- Keeps the battery blocks of a driverless stacker from sliding when it brakes or turns.
- A block is 180 x 260 mm in plan, 225 high, and weighs 32 kg. Two stand side by side on a steel floor, with two more in a tier above.
- On the floor, four stops stand 1 mm from the blocks: one at each outer end and one before each block. A wall stands 16.6 mm outside each end block.
- A fifth spans the joint between the two upper blocks. It fills the space from a bulkhead to their faces, 51.5 mm, less 1.5 mm of play.
- Load: 1 g. Two blocks can push on one stop, so 628 N at worst.
- Dry, but acid mist is possible.
- 750 a year; one shape for all five places is wanted.

The upper place fixes one size: 51.5 less 1.5 leaves 50 mm. If that is also the height of the floor stops, one rectangle serves all five places.

I make it 120 long, so that at the upper place it bears on about 55 mm of each block. At 12.7 thick it fits between an end block and the wall, with 1 mm to the block and 2.9 to the wall. Two blocks that lean on an end stop's top edge give 628 × 50 = 31.4 N m. The section modulus is 120 × 12.7² / 6 = 3226 mm³, so the stress is 10 MPa, and plain S235 is ample.

It is laser-cut from plate, with no holes and no bends. Welding holds it, and the paint of the surrounding steelwork covers it.

The part in FreeCAD (millimetres):

```python
"""Battery stop."""

import FreeCAD as App
import Part
from FreeCAD import Vector

T10 = 9.53
T13 = 12.7
BULKHEAD_X = 165
BATTERY = (180, 260, 225)
BATTERY_X = 316
STOP_H = BATTERY_X - BATTERY[0] / 2 - 1.5 - BULKHEAD_X - T10

stop = Part.makeBox(120, T13, STOP_H, Vector(-60, -T13 / 2, 0))

result = stop
Part.show(result)
```
